Two jobs fall to this part: it passes the motor's torque into an actuator's gear train, and in a power cut it lets a fitter turn that train with a 5 mm hexagon key.

All distances run from the motor's mounting face. The motor shaft is 8 mm thick and 25 long, with a 3 mm cross hole at 21.5 for a spring pin 3x12. The mating gear has 30 teeth, module 0.8, no shift, lies from 9 to 16.5 on an axis 19.2 away, and turns at 0.6 of the motor's speed. The key enters on the motor axis through an M10x1 opening in the cover; the plug that closes it ends at 51.5.

Speed 3600 rpm, torque up to 0.85 Nm, both ways, greased. 3,000 a year.

The ratio and the 19.2 centre distance give 18 teeth of module 0.8. They are 10 mm wide, from 7.5 to 17.5, so they overlap the mating gear on both sides. The piece is turned and hobbed in 16MnCr5, hardened at the teeth and ground in the bore.

Behind the teeth a 12 mm hub runs back to 47.5. It is thinner than the teeth's 12.4 root, so the hob runs out freely over it. Its length brings the key's socket close to the opening, 4 mm short of the plug.

The 8 mm bore leaves 2.2 mm of metal under the teeth. The cross pin passes through the hub, clear of the teeth, and ends flush with it. At 0.85 Nm it carries only about 110 N at each side.

The hexagon socket is 7.5 deep, and its mouth is countersunk to 9 mm, so that the key finds it unseen.

The model, in FreeCAD:

```python
"""Motor pinion.

The origin is on the axis at the rear end of the teeth, 17.5 from the motor's mounting face; Z points toward the motor.
"""

import FreeCAD as App
import Part
from FreeCAD import Vector
from math import acos, cos, degrees, dist, pi, radians, sin, tan


def polar(radius, angle):
    return Vector(radius * cos(radians(angle)), radius * sin(radians(angle)), 0)


DRILL_POINT = 140
MOTOR_PINION = (0.8, 18, 0)
BACKLASH = 0.05


def tip_diameter(gear):
    return gear[0] * (gear[1] + 2 + 2 * gear[2])


HEX_KEY = 5.05  # for an ISO 2936 key of 5
MOTOR_SHAFT = (8, 25)
GEAR_WIDTH = 10
PINION_STEPS = [(12, -30, 0, 0.5, 0), (tip_diameter(MOTOR_PINION), 0, GEAR_WIDTH)]
PINION_BORE_DEPTH, PINION_PIN, PINION_PIN_Z, PINION_SOCKET, PINION_MOUTH = 21, (3, 12), -4, (7.5, 9.5), 9


def lean(height, angle):
    return height * tan(radians(angle))


def turned(points):
    """A solid of revolution about Z from the (radius, z) corners of its half section."""
    corners = [Vector(r, 0, z) for r, z in points]
    face = Part.Face(Part.makePolygon(corners + corners[:1]))
    return face.revolve(Vector(0, 0, 0), Vector(0, 0, 1), 360)


def contour(steps):
    """The (diameter, z) corners along a table of steps."""
    points = []
    for d, start, end, *edges in steps:
        first, last = edges or (0, 0)
        for point in ((d - 2 * first, start), (d, start + abs(first)), (d, end - abs(last)), (d - 2 * last, end)):
            if not points or dist(point, points[-1]) > 1e-6:
                points.append(point)
    return points


def section(steps):
    """The half section of a turned piece."""
    return [(d / 2, z) for d, z in contour(steps)] + [(0, steps[-1][2]), (0, steps[0][1])]


def drilled(diameter, depth, mouth):
    """A drilled hole down from the origin, with its point and a chamfer at the mouth."""
    radius = diameter / 2
    return turned([
        (0, 0),
        (radius + mouth, 0),
        (radius, -mouth),
        (radius, -depth),
        (0, -depth - lean(radius, 90 - DRILL_POINT / 2)),
    ])


def teeth_sketch(gear):
    """Involute teeth of 20 degrees with round roots; a tooth lies on the X axis."""
    module, count, shift = gear
    pressure, pitch = radians(20), module * count / 2
    base, tip, root = pitch * cos(pressure), tip_diameter(gear) / 2, pitch - module * (1.25 - shift)
    at_base = (pi / 2 + 2 * shift * tan(pressure) - BACKLASH / module) / count + tan(pressure) - pressure
    form = max(base, root + 0.35 * module)
    flank = [(r, degrees(at_base - tan(acos(base / r)) + acos(base / r))) for r in (form + (tip - form) * k / 4 for k in range(5))]
    foot = min(flank[0][1] + degrees(0.3 * module / root), 170 / count)
    knee = (root + 0.1 * module, flank[0][1] + 0.3 * (foot - flank[0][1]))
    tooth = []
    for side in (-1, 1):
        curve = Part.BSplineCurve()
        curve.interpolate([polar(r, side * a) for r, a in flank])
        tooth.append(curve.toShape())
        tooth.append(Part.Arc(*[polar(r, side * a) for r, a in (flank[0], knee, (root, foot))]).toShape())
    tooth.append(Part.Arc(*[polar(tip, side * flank[-1][1]) for side in (-1, 0, 1)]).toShape())
    tooth.append(Part.Arc(*[polar(root, a) for a in (foot, 180 / count, 360 / count - foot)]).toShape())
    edges = [edge.rotated(Vector(0, 0, 0), Vector(0, 0, 1), k * 360 / count) for k in range(count) for edge in tooth]
    return Part.Face(Part.Wire(Part.sortEdges(edges)[0]))


def hexagon(across_flats, z=0):
    radius = across_flats / 2 / cos(radians(30))
    return Part.Face(Part.makePolygon([polar(radius, 60 * (k % 6)) + Vector(0, 0, z) for k in range(7)]))


end = PINION_STEPS[0][1]
pinion = turned(section(PINION_STEPS[:1]))
pinion = pinion.fuse(teeth_sketch(MOTOR_PINION).extrude(Vector(0, 0, GEAR_WIDTH))).removeSplitter()
pinion = pinion.cut(drilled(MOTOR_SHAFT[0], PINION_BORE_DEPTH, 0.3).translated(Vector(0, 0, GEAR_WIDTH)))
pinion = pinion.cut(Part.makeCylinder(PINION_PIN[0] / 2, 20, Vector(0, -10, PINION_PIN_Z), Vector(0, 1, 0)))
# socket of the manual drive
socket = drilled(5, PINION_SOCKET[1], (PINION_MOUTH - 5) / 2)
socket = socket.rotated(Vector(0, 0, 0), Vector(1, 0, 0), 180).translated(Vector(0, 0, end))
pinion = pinion.cut(socket)
pinion = pinion.cut(hexagon(HEX_KEY, end).extrude(Vector(0, 0, PINION_SOCKET[0])))

result = pinion
Part.show(result)
```
